- Roof, sides and upper rims of a plasma asher's chamber cabinet: 356 wide, 378 deep, top z=413. Datum, seen from the rear: x from left face, y from rear face, z from bench.
- Base sheet closes left side and front below z=113; right side reaches z=13.
- Front: chamber flange behind, centre x=178, z=232; M4 at (±73,132),(±132,±73) from centre. A 248-square gasket projects through.
- Rear panel, M4 (x,z): (10,213),(10,372),(346,54),(346,213),(346,372),(41,403),(315,403). Vent nuts, 7.9 across, at (125.6,393.9),(230.4,393.9).
- Left: 750 N latch, M4 at y=324.3 and 349.3, z=232.
- Right (y,z): hinges for 7 kg of doors, M4 at y=364, z=71,109,355,393; next cabinet, M4 (60,72),(60,378),(240,45),(300,378); passages 58 at (118,172), 34 at (40,168),(290,48),(62,286); a bent 6.35 tube enters sideways, y=35 to 246, z=236.
- Latch and hinge nuts sit in 2 mm angles behind.
- 150 yearly; the brake cannot fold deep boxes.

The cover is a large visible skin with modest loads, so it is laser-cut from 1.2 mm brushed 304 and folded. It needs no special tool.

The section is a U with one short side. The left side ends at z = 113, where the base takes over, and is folded before the long right side so that the sheet clears the brake's ram.

At the front, rims 53.5 mm wide at the sides and 56.5 mm deep at the top leave an opening 249 mm wide. That is 0.5 mm round the gasket, and the rims still take the chamber's flange screws. The rear rims are 19 mm wide and take the panel's clinch nuts. Two 12 mm notches clear the vent's nuts. The corners are mitred with a 0.25 mm gap.

Latch and hinge holes are plain 4.5 mm clearance holes, because the angles behind carry the pull. A slot 233 x 22 mm lets the bent gas tube in sideways.

The model, in CadQuery:

```python
"""Chamber cover. The workplanes, flanges and gaps named "front" are on y = 0, which is the cabinet's rear, and those named "back" are at its front, y = 378. FRONT_OPENING is in the cabinet's front."""

import math
import cadquery as cq

SHEET = 1.2  # brushed 304; every sheet is bent at an inside radius of its thickness
BEND = 2 * SHEET  # outside radius
RELIEF = 3  # from a box's corner to where a flange starts
SEAM = 0.25  # between edges that meet
FLANGE = 19
BOTTOM, TOP = 13, 413
MIDDLE = (BOTTOM + TOP) / 2
BAY_W, BAY_D = 356, 378  # chamber bay
APRON_TOP = 113
FRONT_OPENING = 249
SCREW_EDGE, SCREW_CORNER = 10, 41  # panel screws, from the edge and from the corner
BAY_SCREWS = [(60, 72), (60, 378), (240, 45), (300, 378)]  # y, z
WIRE_PORTS = [(40, 168), (290, 48), (62, 286)]  # y, z of those for the fan, for 24 V and for RF
WIRE_PORT_CLEAR = 34
GAUGE_PORT, FEED_PORT = 58, 22  # through both bays' walls
CLEAR = {2.5: 2.9, 3: 3.4, 3.5: 3.9, 4: 4.5, 5: 5.5, 6: 6.6}
CLINCH = {3: (4.2, 6.3, 1.5), 4: (5.4, 7.9, 2)}  # shank, body, height; what is clinched into 304 is of the hardened kind
AXIS_X, AXIS_Z = BAY_W / 2, 232
FLANGE_Y = BAY_D - SHEET  # the gasket's seat
FLANGE_SCREWS = [spot for a in (-73, 73) for b in (-132, 132) for spot in ((a, b), (b, a))]
GAUGE_Y = 118
GAUGE_Z = -60
UNION_Y = 35
FITTING_Z = 236
MANIFOLD_Y = 218
VALVE_Y = 28
OUTLET_Y = MANIFOLD_Y + VALVE_Y
LEAF_HOLES = (-19, 19)
DOOR_HINGES = (AXIS_Z - 142, AXIS_Z + 142)
BODY_LEAF_Y = 364
CATCH_Y = 386.5
LATCH_Y = CATCH_Y - 26.2
LATCH_HOLES = (-11, -36)
LATCH_SCREWS = [(LATCH_Y + y, AXIS_Z) for y in LATCH_HOLES]
FAN_HOLES = 104.8
VENT_Z = 341.5
VENT_SCREWS = [(AXIS_X + a * FAN_HOLES / 2, VENT_Z + b * FAN_HOLES / 2) for a in (-1, 1) for b in (-1, 1)]


def folded(plane, *path):
    """Section of bent sheet. The path runs along the outside face, with square bends that all turn the same way."""
    points = [cq.Vector(*p) for p in path]
    ways = [(b - a).normalized() for a, b in zip(points, points[1:])]
    bends = [(p + (b - a) * BEND, a, b) for p, a, b in zip(points[1:-1], ways, ways[1:])]  # centre, way in, way out
    section = plane.moveTo(*path[0])
    for centre, a, b in bends:
        start = centre - b * BEND
        middle = centre + (a - b) * (BEND * math.sqrt(0.5))
        section = section.lineTo(start.x, start.y).threePointArc(middle, centre + a * BEND)
    end = points[-1] - ways[-2] * SHEET
    section = section.lineTo(*path[-1]).lineTo(end.x, end.y)
    for centre, a, b in reversed(bends):
        start = centre + a * SHEET
        middle = centre + (a - b) * (SHEET * math.sqrt(0.5))
        section = section.lineTo(start.x, start.y).threePointArc(middle, centre - b * SHEET)
    end = points[0] + ways[1] * SHEET
    return section.lineTo(end.x, end.y).close()


def mitre(plane, a, b):
    """The gap between two flanges, from a to b."""
    a, b = cq.Vector(*a), cq.Vector(*b)
    half = (b - a).normalized().cross(cq.Vector(0, 0, 1)) * (SEAM / 2)
    return plane.polyline([p.toTuple()[:2] for p in (a + half, b + half, b - half, a - half)]).close()


def panel_screws(width):
    """Ten screws round a panel that is as high as the cabinet."""
    sides = [(u, z) for u in (SCREW_EDGE, width - SCREW_EDGE) for z in (BOTTOM + SCREW_CORNER, MIDDLE, TOP - SCREW_CORNER)]
    return sides + [(u, z) for u in (SCREW_CORNER, width - SCREW_CORNER) for z in (BOTTOM + SCREW_EDGE, TOP - SCREW_EDGE)]


def leaf_screws(y, hinges):
    return [(y, z + dz) for z in hinges for dz in LEAF_HOLES]


side, head, low = AXIS_X - FRONT_OPENING / 2, AXIS_Z + FRONT_OPENING / 2, APRON_TOP + SEAM

# The outer side ends level with the apron and is butt-welded to the base: a deeper U would strike the brake's ram
cover = folded(
    cq.Workplane("XZ", origin=(0, BAY_D - BEND, 0)),
    (0, APRON_TOP), (0, TOP), (BAY_W, TOP), (BAY_W, BOTTOM),
).extrude(BAY_D - 2 * BEND)
cover = cover.union(
    folded(
        cq.Workplane("YZ", origin=(RELIEF, 0, 0)),
        (0, TOP - FLANGE), (0, TOP), (BAY_D, TOP), (BAY_D, head),
    ).extrude(BAY_W - 2 * RELIEF)
)
for x, way, start in ((0, 1, APRON_TOP), (BAY_W, -1, BOTTOM)):
    front_flange = folded(
        cq.Workplane("XY", origin=(0, 0, start)), (x, 9), (x, 0), (x + way * FLANGE, 0)
    ).extrude(TOP - RELIEF - start)
    back_flange = folded(
        cq.Workplane("XY", origin=(0, 0, low)), (x, BAY_D - 9), (x, BAY_D), (x + way * side, BAY_D)
    ).extrude(TOP - RELIEF - low)
    front_gap = mitre(
        cq.Workplane("XZ", origin=(0, BEND, 0)), (x, TOP), (x + way * (FLANGE + 1), TOP - FLANGE - 1)
    ).extrude(BEND)
    back_gap = mitre(
        cq.Workplane("XZ", origin=(0, BAY_D, 0)), (x + way * 2, TOP - 2), (x + way * (side + 1), head - 1)
    ).extrude(BEND)
    cover = cover.union(front_flange).union(back_flange).cut(front_gap).cut(back_gap)

back = cq.Workplane("XZ", origin=(0, FLANGE_Y, 0))
cover = (
    cover.copyWorkplane(back)
    .pushPoints([(AXIS_X + x, AXIS_Z + z) for x, z in FLANGE_SCREWS])
    .hole(CLEAR[4], SHEET)
)

front = cq.Workplane("XZ")
cover = cover.copyWorkplane(front).pushPoints(panel_screws(BAY_W)).hole(CLINCH[4][0], SHEET)
cover = cover.copyWorkplane(front).pushPoints(VENT_SCREWS).hole(12, SHEET)  # notches for the vent's nuts

latch_side = cq.Workplane("YZ", origin=(SHEET, 0, 0))
cover = cover.copyWorkplane(latch_side).pushPoints(LATCH_SCREWS).hole(CLEAR[4], SHEET)

wall = cq.Workplane("YZ", origin=(BAY_W, 0, 0))
cover = cover.copyWorkplane(wall).pushPoints(BAY_SCREWS).hole(CLINCH[4][0], SHEET)
cover = cover.copyWorkplane(wall).pushPoints(leaf_screws(BODY_LEAF_Y, DOOR_HINGES)).hole(CLEAR[4], SHEET)
cover = cover.copyWorkplane(wall).pushPoints([(GAUGE_Y, AXIS_Z + GAUGE_Z)]).hole(GAUGE_PORT, SHEET)
cover = (
    cover.copyWorkplane(wall)
    .pushPoints([((OUTLET_Y + UNION_Y) / 2, FITTING_Z)])
    .slot2D(OUTLET_Y - UNION_Y + FEED_PORT, FEED_PORT)
    .cutBlind(-SHEET)  # passes the outlet tube
)
cover = cover.copyWorkplane(wall).pushPoints(WIRE_PORTS).hole(WIRE_PORT_CLEAR, SHEET)

result = cover
```
